A floor-scrubbing robot carries its brush deck on two levers. Their bracket needs a wall to stand on, which also closes the front of the wheel drives' housing. 300 a year.

Heights are measured down from the chassis plate's underside.
- Above: the chassis plate.
- Left and right: the housing's steel side plates, 377.3 mm apart inside and 161 deep. Their front edges lie 12 ahead of the wall's rear face.
- On the front face, centred: a steel lever bracket 66 wide, from 37 to 109 down. Two 4.76 mm ribs also butt here, 49.6 either side of centre, over the top 32.
- Load when the deck strikes an obstacle at full drive force: the lower lever pushes rearward with 1,570 N at 95 down, and the upper one pulls forward with 970 N at 51 down.
- Wet floor below; hands reach the lower edge.

The load is a bending moment at the chassis: 1,570 × 95 − 970 × 51 = 100 Nm. I use 4.76 mm S355 plate, because everything around it is steel and it can be welded on three sides.

If the load spreads at 45° from the bracket's top, a strip 140 mm wide carries it at the upper weld. Its modulus is 140 × 4.76² / 6 = 529 mm³, so the stress is 189 N/mm² against a yield of 355. At the bracket's top the strip is only 66 mm wide. The moment there is 1,570 × 58 − 970 × 14 = 77 Nm and the modulus 66 × 4.76² / 6 = 249 mm³, so the stress is 311 N/mm². That is 76 over the yield of plain S235, which is why I choose S355: it keeps 44 in hand at the same thickness, and is cut and welded in the same way. Both sums leave out the help of the side welds and ribs, and I don't count on it.

The wall is a plain rectangle, 377.3 × 141.2 mm, laser cut without bends or holes. It runs 32 mm below the bracket, which leaves room for the bracket's lower weld. At 4.76 thick it leaves about 7 mm of each side plate standing in front, enough for a fillet weld. The lower edges are broken for the hands, and the welded assembly is powder coated.

The part in build123d (millimetres):

```python
"""Box wall, of S355 plate. z runs up from the floor, with the chassis plate's underside at 207.24; y runs forward."""

from build123d import *

HEAVY = 6.35
PLATE = 4.76
CHASSIS_TOP = 212
CHASSIS_UNDER = CHASSIS_TOP - PLATE
BOX_X = 195
BOX_FRONT = 90
BOX_LOW = 46


def block(x, y, z, mode=Mode.ADD):
    with Locations((sum(x) / 2, sum(y) / 2, sum(z) / 2)):
        Box(abs(x[1] - x[0]), abs(y[1] - y[0]), abs(z[1] - z[0]), mode=mode)


with BuildPart() as wall:
    block((HEAVY - BOX_X, BOX_X - HEAVY), (BOX_FRONT, BOX_FRONT + PLATE), (BOX_LOW + 20, CHASSIS_UNDER))

result = wall.part
```
